The sliding half of a ball clutch. Zero is the face of the bearing that pushes it, plus toward the balls; positions are for the engaged state. Stroke is 4.5 mm.

- Bearing 70 x 100 x 16, at -16 to 0.
- Hub spline: 30 teeth, module 1.75, 20 degrees, shift -0.5, outside 54.25, teeth 0.12 thinner than nominal for play, at -29.9 to 15.1.
- Five 16 mm balls, centres at 14.9 on a 98 circle, at 0, 72, 126, 234, 270 degrees. Their retaining plate starts at 11.1.
- Ten return springs, 4.3 across, on a 61.5 circle, 28.6 long, ending at 14.1.
- Lip seal 114 x 120 x 3.2 on the rim, in a 120 bore. It closes off the space on the ball side.
- Disengaged, a fixed part stands 20.9 behind the bearing face that is zero.

Pressed by 3,295 N, it must slip at about 260 N m with greased friction of 0.1. Worst torque: 425 N m. 600 a year.

The detent angle sets the slip torque. A 90 degree cone gives 3,295 x 0.049 / (tan 39.3° - 0.1 x 49/24.7) = 260 N m, with the spline's friction counted at its 24.7 mm base radius.

Balls roll and hammer on the face, so I use 16MnCr5 with that face case-hardened and ground, then blackened. The ring face is at 10.5, which leaves 0.6 mm to the plate. Each detent has a 2.5 mm rounded rim and a relief hole at its point.

The neck is 70.01 mm across and 19.5 mm long. Spring holes of 4.5 mm run from the ring face into it, 25 mm deep, each behind a tooth of the spline, leaving 1.9 mm to the nearest gap and 1.8 mm at the bearing undercut.

The spline is broached right through, 30 mm long. At 425 N m its 30 flanks, each 30 x 2.1 mm, see 425,000 / 26.25 / 1,890 = 9 MPa.

A 3.6 mm rim groove holds the seal. Three 2 mm holes vent the space behind it.

The model, in FreeCAD:

```python
"""Drive ring."""

import FreeCAD as App
import Part
from FreeCAD import Vector
from math import acos, cos, pi, radians, sin, tan

BEARING_BORE = 70
TIGHT = 0.01
EDGE = 0.5
END_EDGE = 0.8
ROOT_R = 0.8
MODULE = 1.75
TEETH = 30
PRESSURE_ANGLE = 20
SHIFT = -0.5
BALL_D, BALL_CIRCLE, BALL_ANGLES = 16, 98, (0, 72, 126, 234, 270)
RING_D, RING_T, PAD_D, PAD_H, NECK_D, NECK_L = 118.5, 10.5, 76, 1, BEARING_BORE + TIGHT, 19.5
RING_MINOR, RING_MAJOR, NECK_RELIEF_D = 50, 54.6, 69.6
RIM_GROOVE_D = 114
RIM_GROOVE_H = 4
RIM_GROOVE_W = 3.6
DETENT_ANGLE = 90
DETENT_BLEND = 2.5
ENGAGED = 3.6
DETENT_DEEP = 6
DETENT_DRILL = 5
DETENT_D = 2 * (BALL_D / 2 / sin(radians(DETENT_ANGLE / 2)) - BALL_D / 2 + ENGAGED) * tan(radians(DETENT_ANGLE / 2))
VENT_D, VENT_CIRCLE, VENTS, VENT_AT = 2, 82, 3, 90  # they let the room behind the rotary seal breathe
SPRINGS, SPRING_CIRCLE, SPRING_HOLE, SPRING_DEEP = 10, 61.5, 4.5, 25
RIM_GROOVE = [(RING_D, RIM_GROOVE_H), (RIM_GROOVE_D, RIM_GROOVE_H),
              (RIM_GROOVE_D, RIM_GROOVE_H + RIM_GROOVE_W), (RING_D, RIM_GROOVE_H + RIM_GROOVE_W)]
RING = ([(NECK_D, -NECK_L, END_EDGE), (NECK_D, 0), (PAD_D, 0), (PAD_D, PAD_H), (RING_D, PAD_H, EDGE),
         *RIM_GROOVE, (RING_D, RING_T, 1)],
        [(RING_MINOR, -NECK_L, EDGE), (RING_MINOR, RING_T, EDGE)])


def polar(r, degrees, z=0):
    return Vector(r * cos(radians(degrees)), r * sin(radians(degrees)), z)


def chamfered(outside, bore):
    """The outside and the bore as points on the XZ plane, with their chamfers cut."""
    corners = outside + bore[::-1]
    points = [Vector(c[0] / 2, 0, c[1]) for c in corners]
    cut = []
    for i, (c, p) in enumerate(zip(corners, points)):
        if len(c) == 3:
            for q in (points[i - 1], points[(i + 1) % len(points)]):
                cut.append(p + (q - p).normalize() * c[2])
        else:
            cut.append(p)
    return cut


def revolved(wire):
    return Part.Face(wire).revolve(Vector(0, 0, 0), Vector(0, 0, 1), 360)


def turned(outside, bore):
    points = chamfered(outside, bore)
    return revolved(Part.makePolygon(points + points[:1]))


def circles(shape, d):
    """The round edges of this diameter on the shape."""
    return [e for e in shape.Edges if isinstance(e.Curve, Part.Circle) and abs(2 * e.Curve.Radius - d) < 0.001]


def point_length(d, angle=140):
    return d / 2 / tan(radians(angle / 2))


def drilled(d, depth):
    """The room of a blind hole under z = 0, with its drill point."""
    return revolved(Part.makePolygon([Vector(0, 0, 0), Vector(0, 0, -depth - point_length(d)),
                                      Vector(d / 2, 0, -depth), Vector(d / 2, 0, 0), Vector(0, 0, 0)]))


def detent():
    """The room of a detent under z = 0: a cone that runs out into the face in a radius, over a relief hole."""
    slope = radians(90 - DETENT_ANGLE / 2)
    run = DETENT_BLEND * tan(slope / 2)
    start = Vector(DETENT_D / 2 - run * cos(slope), 0, -run * sin(slope))
    end = Vector(DETENT_D / 2 + run, 0, 0)
    middle = Vector(end.x - DETENT_BLEND * sin(slope / 2), 0, DETENT_BLEND * (cos(slope / 2) - 1))
    blend = Part.Arc(start, middle, end).toShape()
    sides = Part.makePolygon([end, Vector(DETENT_D, 0, 0), Vector(0, 0, DETENT_D),
                              Vector(0, 0, -point_length(DETENT_D, DETENT_ANGLE)), start])
    room = revolved(Part.Wire([blend] + sides.Edges))
    return room.fuse(drilled(DETENT_DRILL, DETENT_DEEP))


def spline_flanks(minor, major):
    """Five points on each flank of the involute section that is cut away, anticlockwise; a tooth of the ring lies on +x."""
    base = MODULE * TEETH / 2 * cos(radians(PRESSURE_ANGLE))
    thickness = MODULE * (pi / 2 + 2 * SHIFT * tan(radians(PRESSURE_ANGLE)))
    def involute(a): return tan(a) - a
    def half(r): return (thickness / MODULE / TEETH + involute(radians(PRESSURE_ANGLE)) - involute(acos(min(1, base / r)))) * 180 / pi
    radii = [(minor + (major - minor) * i / 4) / 2 for i in range(5)]
    return [[polar(r, (tooth + 0.5) * 360 / TEETH + side * half(r)) for r in radii[::-side]] for tooth in range(TEETH) for side in (-1, 1)]


def spline_section(minor, major):
    flanks = spline_flanks(minor, major)
    edges = []
    for flank, following in zip(flanks, flanks[1:] + flanks[:1]):
        curve = Part.BSplineCurve()
        curve.interpolate(flank)
        edges.append(curve.toShape())
        start, end = flank[-1], following[0]
        middle = (start + end).normalize() * start.Length
        edges.append(Part.Arc(start, middle, end).toShape())
    return Part.Face(Part.Wire(edges))


BALL_PLACES = [polar(BALL_CIRCLE / 2, a, RING_T) for a in BALL_ANGLES]
VENT_PLACES = [polar(VENT_CIRCLE / 2, VENT_AT + i * 360 / VENTS) for i in range(VENTS)]
SPRING_PLACES = [polar(SPRING_CIRCLE / 2, i * 360 / SPRINGS, RING_T) for i in range(SPRINGS)]

ring = turned(*RING)
pad_root = max(circles(ring, PAD_D), key=lambda e: e.CenterOfMass.z)
ring = ring.makeFillet(ROOT_R, circles(ring, RIM_GROOVE_D) + [pad_root])
ring = ring.cut(Part.makeTorus(NECK_RELIEF_D / 2 + ROOT_R, ROOT_R, Vector(0, 0, -ROOT_R)))

section = spline_section(RING_MINOR - 0.2, RING_MAJOR)
ring = ring.cut(section.extrude(Vector(0, 0, NECK_L)).fuse(section.extrude(Vector(0, 0, -NECK_L))))

holes = [Part.makeCylinder(SPRING_HOLE / 2, SPRING_DEEP, p, Vector(0, 0, -1)) for p in SPRING_PLACES]
holes += [Part.makeCylinder(VENT_D / 2, RING_T, p) for p in VENT_PLACES]
holes += [detent().translated(p) for p in BALL_PLACES]
for hole in holes:
    ring = ring.cut(hole)

result = ring.removeSplitter()
Part.show(result)
```
